On the sprocket side of a bicycle gear hub, the frame rests against a nut on the fixed M10 × 1 axle, which also has to keep a shift tube from sliding off and hold the housing of a cable pulley against 5 Nm. Counting from the axle's shoulder, the shift tube (14.2 mm bore, 16.8 mm outside) ends at −0.3 mm and the frame face is at 6.5 mm. The pulley is pushed on over the nut to reach the tube's splines, whose roots are 15.9 mm across, and its housing is cut to suit the nut and is kept on by a clip; rain and road salt reach this place, and 100,000 are made yearly.

A standard M10 hexagon nut, 16 mm across flats, would not let the pulley pass. I make the nut round and toothed: 37 teeth of module 0.4 are 15.6 mm over the tips, under the splines' 15.9 mm roots but over the tube's 14.2 mm bore, so the tube stays on.

The teeth hold the housing in many positions. At 7.4 mm radius, 5 Nm is 676 N, or 18 N on each tooth. They run the full 6.5 mm, so they can be hobbed straight through. A groove 0.9 mm wide and 14.6 mm in diameter, 4.4 mm from the shoulder, takes the housing's clip.

The blank is cold headed and pierced from 23MnB4, then grooved, tapped M10 × 1, hobbed, hardened because the frame is clamped against it, and zinc plated against salt.

The part in CadQuery (millimetres):

```python
"""Spline nut. The right-hand frame face. The cable pulley slides over it onto the shift tube, and the pulley's housing keys on these teeth and clips in the groove."""

from math import acos, cos, degrees, radians, sin, tan
import cadquery as cq

SPACING = 135
THREAD_D = 10
JOURNAL_END = 61
NUT_MODULE, NUT_TEETH, NUT_GROOVE_D, NUT_GROOVE_Z, NUT_GROOVE_W = 0.4, 37, 14.6, 4.4, 0.9  # spline nut
BACKLASH = 0.06


def polar(r, angle):
    return r * cos(radians(angle)), r * sin(radians(angle))


def gear(module, teeth):
    """An involute wheel of 20 degrees with a tooth on +x."""
    pitch = module * teeth / 2
    base, root, tip = pitch * cos(radians(20)), pitch - 1.25 * module, pitch + module
    involute = lambda r: degrees(tan(acos(base / r)) - acos(base / r))
    half = lambda r: 90 / teeth - degrees(BACKLASH * module / 2 / pitch) + involute(pitch) - involute(r)
    foot = max(base, root)
    wheel = cq.Workplane("XY").moveTo(*polar(root, -half(foot)))
    for i in range(teeth):
        angle = 360 / teeth * i
        wheel = (
            wheel.lineTo(*polar(foot, angle - half(foot)))
            .threePointArc(polar(pitch, angle - half(pitch)), polar(tip, angle - half(tip)))
            .threePointArc(polar(tip, angle), polar(tip, angle + half(tip)))
            .threePointArc(polar(pitch, angle + half(pitch)), polar(foot, angle + half(foot)))
            .lineTo(*polar(root, angle + half(foot)))
            .threePointArc(polar(root, angle + 180 / teeth), polar(root, angle + 360 / teeth - half(foot)))
        )
    return wheel.close()


groove = (
    cq.Workplane("XY", origin=(0, 0, NUT_GROOVE_Z))
    .circle(THREAD_D)
    .circle(NUT_GROOVE_D / 2)
    .extrude(NUT_GROOVE_W)
)

nut = (
    gear(NUT_MODULE, NUT_TEETH)
    .extrude(SPACING / 2 - JOURNAL_END)
    .faces(">Z")
    .workplane(origin=(0, 0, 0))
    .hole(THREAD_D)
    .cut(groove)
)

result = nut
```
